This is the insulating front of a Type 2 car connector, 230 V and 16 A; 30,000 a year. z runs rearward from the rim, y toward the keying flat.

- Inlet: well 51.8 mm across, flat at y = 18.9, 35.5 deep. Tubes start at z = 8: 13.8 across at (0, 0), (±16, 0), (±8, -13.9); 9.3 at (±8, 11.2). Pins are 6 and 3. The surrounding groove is 64.5 across. Lock pins enter at z = 14 from any of four sides.
- Sockets load from behind: power fingers 8 mm across, opening 0.15 per side, tips at z = 13 (earth 10.5); signal fingers 4.3, tips at 18. Collars start at 46. O-rings of 1.5 cord sit at z = 42.5 on floors of 7 and 3 mm.
- A retainer closes the back at z = 48 with 2.9 screws at (0, -22) and (±18, 12); potting fills the space.
- Handle shells grip from z = 40 to 46.5, bore 52.2, with a 4.1 slot at -y.

Mating force stays below 100 N. Outdoors, -30 to 50 °C.

The car's inlet fixes the front; my choices are how the contacts are held, sealed and kept from fingers. Flame-retardant, glass-filled PA6 is stiff enough for a shroud about 4 mm thick round live parts. Moulding forms well and tubes together, with slides for the four lock windows.

The shroud is 59.4 mm across at the rim and 60.2 at its root, well inside the 64.5 groove. The well is drafted from 52.2 to 51.5 mm, the tubes from 13.5 to 14.1 and from 9.0 to 9.6. Near the floor both are 0.3 mm tighter than the inlet's sizes, so both need gauging.

Each large tube narrows to about 6.6 mm near its mouth, and the socket's tip lies 5 mm behind the mouth, or 2.5 mm for earth. Further in, the bore leaves 0.3 mm round the fingers, twice what they open. At the O-rings the bores are 9.4 and 5.4 mm, which leaves the 1.5 mm cord 1.2 mm, a 20% squeeze.

A 3 mm floor separates the well from the potted cavity. Three bosses there take the retainer's screws. Behind the flange, a 4 mm key stops the nose turning in the handle.

The model, in CadQuery:

```python
"""Nose."""

from math import hypot, radians, sqrt, tan
import cadquery as cq

PILOT = 2.3
WELL_R, WELL_FLAT, WELL_DEPTH, TUBE_START = 25.9, 18.9, 35.5, 8
POWER_WAYS = {"PE": (0, 0), "N": (16, 0), "L1": (-16, 0), "L3": (8, -13.9), "L2": (-8, -13.9)}
SIGNAL_WAYS = {"CP": (8, 11.2), "PP": (-8, 11.2)}
POWER = dict(tube=13.8, pin=6, grip=5.7, relief=6.4, fingers=8, ring=7, collar=11, barrel=4.2, wire=2.4, mouth=13, slit=0.8)
SIGNAL = dict(tube=9.3, pin=3, grip=2.8, relief=3.3, fingers=4.3, ring=3, collar=7.5, barrel=2.8, wire=1.2, mouth=18, slit=0.5)
WAYS = [(POWER, list(POWER_WAYS.values())), (SIGNAL, list(SIGNAL_WAYS.values()))]
SHROUD, FLANGE_W, FLANGE_Z, NOSE_END, WINDOW_Z, RIM_NOTCH = 4, 6.5, 36, 40, 14, 2
SEAT_Z = 38
COLLAR_Z = 46
RETAINER_Z = 48
RING_ROOM = 2.4
KEY_W = 4
KEY_H = 2.7
NOSE_SCREWS = [(0, -22), (18, 12), (-18, 12)]
SKIRT_Z = RETAINER_Z - 1.5


def level(z):
    return cq.Workplane("XY", origin=(0, 0, z))


def turned(*profile):
    """A solid of revolution about z from (diameter, z) corners."""
    return (
        cq.Workplane("XZ")
        .polyline([(d / 2, z) for d, z in profile])
        .close()
        .revolve(360, (0, 0, 0), (0, 1, 0))
    )


def placed(body, points):
    """Copies of a body at (x, y) points."""
    return level(0).pushPoints(points).eachpoint(lambda loc: body.val().moved(loc))


def pegs(points, z0, z1, d0, d1):
    """Round bosses or holes along z, d0 across at z0 and d1 at z1."""
    return placed(turned((0, z0), (d0, z0), (d1, z1), (0, z1)), points)


def pilots(points, mouth, end, d=PILOT):
    """Cored holes, d across at mid depth, drafted from their mouth."""
    flare = (end - mouth) * tan(radians(0.6))
    return pegs(points, min(mouth, end), max(mouth, end), d + flare, d - flare)


def dee(plane, grow, flat=0):
    """The well's outline with its keying flat, grown all round."""
    r, top, corner = WELL_R + grow, WELL_FLAT + grow + flat, 5 + grow
    # centre of the corner rounding, and where it meets the big arc
    cy = top - corner
    cx = sqrt((r - corner) ** 2 - cy**2)
    scale = r / hypot(cx, cy)
    ax, ay = cx * scale, cy * scale
    return (
        plane.moveTo(-cx, top)
        .lineTo(cx, top)
        .tangentArcPoint((ax, ay), relative=False)
        .threePointArc((0, -r), (-ax, ay))
        .tangentArcPoint((-cx, top), relative=False)
        .close()
    )


def dee_prism(grow, z0, z1, taper, flat=0):
    return dee(level(z0), grow, flat).extrude(z1 - z0, taper=taper)


def lock_windows():
    """Where the car's locking pin enters; the wide one is in the flat."""
    return [
        cq.Workplane()
        .box(40, wide, long)
        .translate((inner + 20, 0, WINDOW_Z))
        .rotate((0, 0, 0), (0, 0, 1), 90 * k)
        for k, (inner, wide, long) in enumerate(((24, 6, 6), (18, 9, 5), (24, 6, 6), (24, 6, 6)))
    ]


shroud = dee_prism(SHROUD + 0.2, FLANGE_Z, 0, 0.6).faces("<Z").edges().fillet(1.8)
flange = dee_prism(FLANGE_W, NOSE_END, FLANGE_Z, 1, 1.5).faces("<Z").edges().fillet(1.2)

# key against turning in the handle
key = (
    level(NOSE_END)
    .center(0, -WELL_R)
    .rect(KEY_W, 2 * KEY_H)
    .extrude(SKIRT_Z - NOSE_END - 0.1, taper=1)
)

nose = (
    shroud.union(flange)
    .cut(dee_prism(0.2, 0, WELL_DEPTH, 0.55))
    .union(dee_prism(0, NOSE_END, RETAINER_Z, 1))
    .union(key)
    .cut(dee_prism(-1.8, RETAINER_Z, SEAT_Z + 0.5, 1))
)
for window in lock_windows():
    nose = nose.cut(window)

# notches in the rim, in line with the side windows
notches = (
    level(0)
    .pushPoints([(-WELL_R, 0), (WELL_R, 0)])
    .rect(2.8, 5.6)
    .extrude(RIM_NOTCH, taper=1)
)
nose = (
    nose.cut(notches)
    .union(pegs(NOSE_SCREWS, SEAT_Z, RETAINER_Z, 6.2, 5.8))
    .cut(pilots(NOSE_SCREWS, RETAINER_Z, SEAT_Z))
)

for way, points in WAYS:
    tube, pin, seat, lip = way["tube"], way["pin"], way["ring"] + RING_ROOM, TUBE_START + 2
    outside = turned((0, TUBE_START), (tube - 1.1, TUBE_START), (tube - 0.3, TUBE_START + 0.5), (tube + 0.3, WELL_DEPTH + 1),
                     (tube - 0.2, SEAT_Z), (tube - 0.5, COLLAR_Z), (0, COLLAR_Z))
    bore = turned((0, TUBE_START), (pin + 1.6, TUBE_START), (pin + 0.6, TUBE_START + 0.8), (pin + 0.7, lip),
                  (seat - 0.8, lip), (seat - 0.25, SEAT_Z), (seat - 0.08, SEAT_Z + 0.5), (seat + 0.06, COLLAR_Z - 0.8),
                  (seat + 0.5, COLLAR_Z), (0, COLLAR_Z))
    nose = nose.union(placed(outside, points)).cut(placed(bore, points))

result = nose
```
